This plate roofs a robot's chassis and carries its upper body, about 300 N, which may be pushed with 100 N, 1 m above the floor. Datum: the drum's axis, x right as seen from in front of the robot, y rearward.

- Posts, M5: four below at (±249.1, ±95.6), four above at (±258.9, ±64.6).
- Four wheel guides below, M6, at (±177, ±42); their tops need holding sideways.
- Frames above, M4: (±170, −143), (±145, 158), (±24, 158).
- Air sensor, M3: (−170, −185), (−106, −185).
- Two sensor brackets, M3: (±86.4, −190.9), (±61.0, −202.8). Their beams need 38 × 16 mm at (±88.9, −229.5), pointing 25° outward from ahead and 22° down.
- A 60 mm scanner hangs through at (0, −235), on a 58 mm square of M3.
- Cables: 30 mm holes at (±138, 205).

The covers' inner radius is 277 mm. Nobody can reach underneath once it is fitted. 300 a year.

The upper posts don't stand on the lower ones: they are 32.6 mm apart, so the plate bends between them. With 75 N on each post that is 2.4 N m, or about 92 MPa in a 40 mm strip of 2 mm sheet. Steel DC01 would take this, and aluminium of the same thickness would sag three times as far. Pushes add to this, shared with the frames; that needs a test. In 2 mm sheet the posts alone would not do: 100 N from ahead, 765 mm above the plate, is 76.5 N m, and the front and rear posts are only 129 mm apart, so two of them get 296 N more each. With the weight that makes 371 N, 12.1 N m and about 450 MPa, where DC01 may yield at 140 MPa. The frames would have to take nearly nine tenths of the push, and their feet would stand on the same thin sheet. So the plate is 4 mm thick, in steel S235, which brings the 450 MPa down to 113 MPa, under half its yield of 235 MPa. It weighs 7.3 kg, twice as much as in 2 mm. The screws into its nuts are 2 mm longer than 2 mm sheet would need, and the designers of the posts and frames above are asked to make these 2 mm shorter, so that what they carry stays at its height. The cable holes need grommets for a 4 mm panel. The beams, at 22° to the plate, leave the thicker sheet 5 mm further out, and slots of 38 mm would clip them: the beam slots are 6 mm longer at their outer ends, 44 × 16 mm, which leaves 5 mm of rim.

The outline is a plain disc of 276 mm radius, 1 mm inside the covers. It stays flat, so laser cutting does everything but the drilled nut holes.

Posts and guides get clearance holes of 5.5 and 6.6 mm. Frames and sensors on top get 5.4 or 4.2 mm holes for clinch nuts, since no spanner reaches below. The scanner's hole is 62 mm, 1 mm clear all round. The beam slots have round ends. Powder coating protects the steel.

The model, in CadQuery:

```python
"""Deck."""

import math
import cadquery as cq

COVER_SPAN, DOOR_SPAN = 79, 67  # half angles of the robot's covers, in degrees; the posts' angles follow from them
SHEET = 4  # steel S235, as the plate bends between lower and upper posts
FLANGE_HOLE = 18
PLATE_R = 276
POST_R, CHASSIS_ANGLE, BODY_ANGLE = 266.85, DOOR_SPAN + 2, COVER_SPAN - 3
CLEAR = {3: 3.4, 4: 4.5, 5: 5.5, 6: 6.6, 8: 9, 10: 11}
CLINCH_HOLE = {3: 4.2, 4: 5.4}
GROMMET_HOLE = 30
DECK_GROMMETS = [(138, 205), (-138, 205)]  # beside the battery's way out
GUIDE_X = 177
GUIDE_Y = 42
BAY_Y = -125
BAY_FOOT_X = 170
CLIFF_PITCH = 28
AIM_AT = (64, -176)
AIM_OUT = 25
AIM_SCREW_Y = -23
AIM_SLOT = (44, 16)  # the beams slant through the sheet's thickness
AIM_SLOT_Y = -62
LIDAR_Y, LIDAR_D, LIDAR_PITCH = -235, 60, 58
AIR_SENSOR_AT = (-138, -185)
AIR_SENSOR_PITCH = 64
TRAY_Y = 140
TRAY_FOOT_XS = (-145, -24, 24, 145)


def sin(angle):
    return math.sin(math.radians(angle))


def cos(angle):
    return math.cos(math.radians(angle))


def around(radius, angle):
    """The point at that angle from straight ahead."""
    return radius * sin(angle), -radius * cos(angle)


def corners(angle):
    return angle, -angle, 180 - angle, 180 + angle


def grid(pitch, at=(0, 0)):
    """The two or four holes of a pattern."""
    return sorted({(at[0] + s * pitch[0] / 2, at[1] + t * pitch[1] / 2) for s in (-1, 1) for t in (-1, 1)})


CHASSIS_POSTS, BODY_POSTS = ([around(POST_R, a) for a in corners(angle)] for angle in (CHASSIS_ANGLE, BODY_ANGLE))
GUIDES = grid((2 * GUIDE_X, 2 * GUIDE_Y))
AIMS = [cq.Location((s * AIM_AT[0], AIM_AT[1], 0), (0, 0, s * AIM_OUT)) for s in (1, -1)]
AIM_FEET = [
    (aim * cq.Location((x, y, 0))).toTuple()[0][:2] for aim in AIMS for x, y in grid((CLIFF_PITCH, 0), (0, AIM_SCREW_Y))
]
LIDAR_SCREWS, AIR_SENSOR_SCREWS = grid((LIDAR_PITCH, LIDAR_PITCH), (0, LIDAR_Y)), grid((AIR_SENSOR_PITCH, 0), AIR_SENSOR_AT)
DECK_FEET = [*grid((2 * BAY_FOOT_X, 0), (0, BAY_Y - FLANGE_HOLE)), *[(x, TRAY_Y + FLANGE_HOLE) for x in TRAY_FOOT_XS]]

deck = (
    cq.Workplane("XY")
    .circle(PLATE_R)
    .pushPoints(CHASSIS_POSTS + BODY_POSTS)
    .circle(CLEAR[5] / 2)
    .pushPoints(GUIDES)
    .circle(CLEAR[6] / 2)
    .pushPoints([(0, LIDAR_Y)])
    .circle((LIDAR_D + 2) / 2)
    .pushPoints(DECK_GROMMETS)
    .circle(GROMMET_HOLE / 2)
    .pushPoints(DECK_FEET)
    .circle(CLINCH_HOLE[4] / 2)
    .pushPoints(LIDAR_SCREWS + AIR_SENSOR_SCREWS + AIM_FEET)
    .circle(CLINCH_HOLE[3] / 2)
    .extrude(SHEET)
)
for aim in AIMS:
    # the far cliff sensors' beams
    deck = deck.cut(cq.Workplane(cq.Plane(aim)).center(0, AIM_SLOT_Y).slot2D(*AIM_SLOT, angle=90).extrude(SHEET))

result = deck
```
